Two parallel rods carry the rails that hold a circuit board in a placement machine. This is the rod; 400 a year.

Each end sits in a 12 mm pocket, 4 deep, in an upright support. The pocket floors are 330 apart, and the wall behind each floor is 6 thick and open from outside. One rail stays put on the rod. The other slides on a ball bush for a 12 mm shaft and is locked anywhere by a thumb screw with a brass tip. The rod must not turn or shift endways.

In use it carries about 10 N at mid-span; somebody leaning on the rail makes that 50 N. The boards sit within a few hundredths in height. Dry, indoors, with hire customers resetting the width several times a day.

Balls running on the rod decide the material: they would groove a soft bar, so I take hardened and ground shafting at 11.99 mm, which suits the bush and slips into the pockets.

Its length is 330 mm, floor to floor. Each end is faced and has an M4 thread 12 mm deep, so a screw through the support's wall pulls the rod hard against the pocket floor. That stops it both turning and shifting, and needs no flat or cross hole in the running surface. The threads lie in the core, which is softer than the skin.

Between the supports 322 mm is free. With I = 1,018 mm⁴, 10 N at the middle bends it 10 x 322³ / (48 x 206,000 x 1,018) = 0.03 mm. Leaning with 50 N gives 0.17 mm and 24 MPa, and it springs back.

Chamfers of 0.5 mm lead the ends into the bush and the pockets.

The part in FreeCAD (millimetres):

```python
"""Guide rod."""

import FreeCAD as App
import Part
from FreeCAD import Vector

UP, DOWN = Vector(0, 0, 1), Vector(0, 0, -1)
METRIC = {2: (0.4, 2.4, 4.4, 3.8, 1.5), 2.5: (0.45, 2.9, 5.2, 4.5, 2), 3: (0.5, 3.4, 6.5, 5.5, 2.5), 4: (0.7, 4.5, 8, 7, 3),
          5: (0.8, 5.5, 10, 8.5, 4), 6: (1, 6.6, 11, 10, 5), 8: (1.25, 9, 14.5, 13, 6), 12: (1.75, 13, 20, 18, 10)}
SHEET = 2
MIDDLE = 477  # midway between the rod's two supports
END_PLATE_Y = 303
HOLDER_Y = END_PLATE_Y + SHEET + 1  # outer face of the first support
ROD_D = 12
ROD_PLAY = 0.01
ROD_POCKET = 4
ROD_THREAD = 12
ROD_SUPPORT_T = 10
ROD_L = 2 * (MIDDLE - HOLDER_Y - ROD_SUPPORT_T + ROD_POCKET)


def rounds(points, way, d, length):
    """Cylinders that start at the points and run that way."""
    return [Part.makeCylinder(d / 2, length, Vector(*p), way) for p in points]


def drilled(shape, points, way, d, depth):
    return shape.cut(rounds(points, way, d, depth))


def tapped(shape, points, way, m, depth):
    """Blind threads, the tap drill going three pitches deeper."""
    shape = drilled(shape, points, way, m, depth)
    return drilled(shape, points, way, m - METRIC[m][0], depth + 3 * METRIC[m][0])


rod = rounds([(0, 0, 0)], UP, ROD_D - ROD_PLAY, ROD_L)[0]  # h6, for the ball bushes
rod = rod.makeChamfer(0.5, [e for e in rod.Edges if isinstance(e.Curve, Part.Circle)])
rod = tapped(rod, [(0, 0, 0)], UP, 4, ROD_THREAD)
rod = tapped(rod, [(0, 0, ROD_L)], DOWN, 4, ROD_THREAD)

result = rod
Part.show(result)
```
